A welding torch is to be held on a robot's tool flange, and taken off by hand without losing its setting. The flange's axis and face are the datum; sizes in mm.

- On the flange lies an insulating disc, 3 thick, with a centring boss of 31.4 that rises 4 more. Four M6 screws on a 50 circle pass in insulating bushes of 8 diameter; a 6 mm ceramic dowel stands on the same circle.
- Torch body: 36 diameter. A 4 mm pin in its side must fix height and turn.
- The torch's neck is bent: its tip lies 352 ahead of that pin and 95 to the side of the body's axis.
- The tip should come within 20 of the flange's axis, so that rolling the flange hardly moves it.
- Load: 140 N sideways on the tip.
- Spatter, heat. 80 a year.

The tip's place decides the geometry. Carrying the torch 191 mm out on an arm that leans 14° puts the tip 16 mm off the flange's axis and 361 mm ahead of its face.

The arm is milled from 6061-T6 plate. Its hub is cut on an angle plate, so the lean is machined in. The hub has a 10 mm floor with four 8.2 mm holes for the bushes, under a 62 mm recess for the screw heads.

Between hub and clamp the arm thins from 34 to 20 mm. Four triangular pockets, 12 mm deep, lighten it and leave a zigzag rib. A push of 140 N, 333 mm ahead of its middle, bends it by 47 N m. The weakest pocket section has about 10,800 mm⁴ and an edge 13.2 mm off, which gives 57 MPa. That is for a push along the arm. A push across it twists the arm by the same 47 N m, which is the harder case: the 8 mm floor under a pocket, 36 wide, would bear it alone at about 70 MPa of shear. 6061-T6 yields at about 140 MPa in shear, so the arm holds with a factor of 2.

The torch sits in a 36.1 mm bore. A 4 mm slit and a cross cut free one jaw, which an M6 cam lever closes. The pin seats in a notch 4 mm deep, so the torch returns to the same place.

The part in build123d (millimetres):

```python
"""Torch arm."""

from types import SimpleNamespace
from build123d import *

class Dims(SimpleNamespace):
    """The named sizes of one piece."""
    __eq__, __hash__ = object.__eq__, object.__hash__


CLEAR = {3: 3.4, 4: 4.5, 5: 5.5, 6: 6.6, 8: 9.0, 10: 11.0}
DOWEL_FIT = 0.02  # a dowel's hole is reamed so much under size in one piece, and so much over in the other
TOOL = Dims(d=78, circle=50, thread=6, pilot=31.5, dowel=(6, 16), dowel_depth=7, counterbore=(7.5, 5), clip=(5, 5))  # ISO 9409-1-50-4-M6
INSULATOR_T = 3
INSULATOR_PILOT = 4
BUSH = Dims(bore=6.2, d=8, hole=8.2, flange=11.5, t=1.5, length=9.5)  # insulates a tool screw
TORCH_ARM = Dims(length=191, lean=14, rise=27, t=20, deep=34, width=36, hub=76, recess=62, floor=10, ring=48, bore=36.1, thin=(44, 167), slit=4, slit_len=54, lever_at=36, screw=(6, 25))
TRUSS = Dims(start=58, pitch=20, count=4, height=29, rib=3, corner=2.2, depth=12)
TORCH_KEY = Dims(d=4, length=12, proud=5.5, notch=4)  # a pin in the torch seats in a notch of its clamp, which sets the nozzle's height and turn


def middle(pair):
    return (pair[0] + pair[1]) / 2


def span(pair):
    return pair[1] - pair[0]


def half_section(*corners):
    """The half section of a round piece, from corners (diameter, z) or (diameter, z, chamfer)."""
    points, outline = [Vector(c[0] / 2, 0, c[1]) for c in corners], []
    for i, (corner, here) in enumerate(zip(corners, points)):
        beside = points[i - 1], points[(i + 1) % len(points)]
        outline += [here + (p - here).normalized() * corner[2] for p in beside] if len(corner) > 2 else [here]
    return Face(Wire.make_polygon(outline))


def rounded_outline(*corners):
    """A flat outline from corners (x, y) or (x, y, radius)."""
    with BuildSketch() as outline:
        Polygon(*[c[:2] for c in corners], align=None)
        for corner in corners:
            if len(corner) > 2 and corner[2]:
                fillet(outline.vertices().sort_by_distance((*corner[:2], 0))[0], corner[2])
    face = outline.face()
    return face if face.normal_at().Z > 0 else -face


def circle_of(count, circle, z=0.0, start=0.0, under=False):
    """Places on a bolt circle; their z points up, or down if the screws come from under."""
    return [Rot(0, 0, start + 360 * i / count) * Pos(circle / 2, 0, z) * Rot(180 * under, 0, 0) for i in range(count)]


def cut_holes(places, *corners):
    """Cuts a hole of this half section at each place, against the place's z."""
    tool = Solid.revolve(half_section(*corners), 360, Axis.Z)
    add([place * tool for place in places], mode=Mode.SUBTRACT)


def drill(places, d, depth, above=0.0):
    cut_holes(places, (0, above), (d, above), (d, -depth), (0, -depth))


def drill_blind(places, d, depth):
    cut_holes(places, (0, 0), (d, 0), (d, -depth), (0, -depth - 0.3 * d))


def block(x, y, z, mode=Mode.ADD):
    with Locations((middle(x), middle(y), middle(z))):
        Box(abs(span(x)), abs(span(y)), abs(span(z)), mode=mode)


TOOL_DOWEL_HOLE = TOOL.dowel[0] + 0.01  # H7; blind at both ends, so that the dowel stays in
TORCH_DOWEL_DEPTH = TOOL.dowel[1] - TOOL.dowel_depth - INSULATOR_T + 0.5


def tool_screws(z):
    return circle_of(4, TOOL.circle, z, start=45)


def tool_dowel(z, under=False):
    return circle_of(1, TOOL.circle, z, under=under)


TORCH_ARM_AT = Pos(0, 0, TORCH_ARM.rise) * Rot(0, -TORCH_ARM.lean, 0)  # on the tool flange: z = 0 is the arm's front, z runs with the torch
TORCH_FLOOR, TORCH_NOTCH = INSULATOR_T + TORCH_ARM.floor, TORCH_KEY.d + DOWEL_FIT
LEVER_AT = Plane((TORCH_ARM.length - TORCH_ARM.lever_at, -TORCH_ARM.width / 2, -TORCH_ARM.t / 2), (1, 0, 0), (0, -1, 0)).location


def torch_arm_outline():
    a = TORCH_ARM
    with BuildSketch() as outline:
        with Locations((-2, 0)):
            Circle(a.hub / 2)
        with Locations((a.length, 0)):
            Circle(a.ring / 2)
        Rectangle(a.length, a.width, align=(Align.MIN, Align.CENTER))
        fillet(outline.vertices().filter_by(lambda v: abs(abs(v.Y) - a.width / 2) < 0.01), 12)
    return outline.face()


def truss_pockets():
    """Triangles that point to each side in turn and leave a zigzag rib."""
    half, base = TRUSS.height / 2, TRUSS.pitch - TRUSS.rib
    return [rounded_outline((x - base, -side * half, TRUSS.corner), (x + base, -side * half, TRUSS.corner), (x, side * half, TRUSS.corner))
            for i in range(TRUSS.count) for x, side in [(TRUSS.start + i * TRUSS.pitch, (-1) ** i)]]


a, flange = TORCH_ARM, TORCH_ARM_AT.inverse()
with BuildPart() as arm:
    extrude(torch_arm_outline(), -a.deep, dir=(0, 0, 1))
    block(a.thin, (-a.hub, a.hub), (-a.deep, -a.t), Mode.SUBTRACT)
    with BuildSketch(Plane(flange * Pos(0, 0, INSULATOR_T))):
        Rectangle(2 * a.hub, 2 * a.hub)
    extrude(amount=-a.deep, mode=Mode.SUBTRACT)
    drill([flange * Pos(0, 0, TORCH_FLOOR + 30)], a.recess, 30)
    drill([flange * Pos(0, 0, INSULATOR_T + INSULATOR_PILOT + 0.5)], TOOL.pilot, INSULATOR_PILOT + 0.5)
    drill([flange * p for p in tool_screws(TORCH_FLOOR)], BUSH.hole, a.floor)
    drill_blind([flange * p for p in tool_dowel(INSULATOR_T, under=True)], TOOL_DOWEL_HOLE, TORCH_DOWEL_DEPTH)
    extrude(truss_pockets(), -TRUSS.depth, dir=(0, 0, 1), mode=Mode.SUBTRACT)
    cut_holes([Pos(a.length, 0, 0)], (0, 0), (a.bore, 0), (a.bore, 1 - a.deep), (a.bore + 2, -a.deep), (0, -a.deep))
    block((a.length - TORCH_NOTCH / 2, a.length + TORCH_NOTCH / 2), (0, a.ring), (-a.deep, TORCH_KEY.notch - a.deep), Mode.SUBTRACT)
    with BuildSketch():
        with Locations((a.length - a.slit_len / 2, 0)):
            SlotOverall(a.slit_len, a.slit)
        with Locations((a.length - a.slit_len + a.slit / 2, 0)):  # frees the jaw on the lever's side
            Rectangle(a.slit, a.width, align=(Align.CENTER, Align.MAX))
    extrude(amount=-a.deep, mode=Mode.SUBTRACT)
    drill([LEVER_AT], a.screw[0], a.width)
    drill([LEVER_AT], CLEAR[a.screw[0]], a.width / 2)

result = arm.part
```
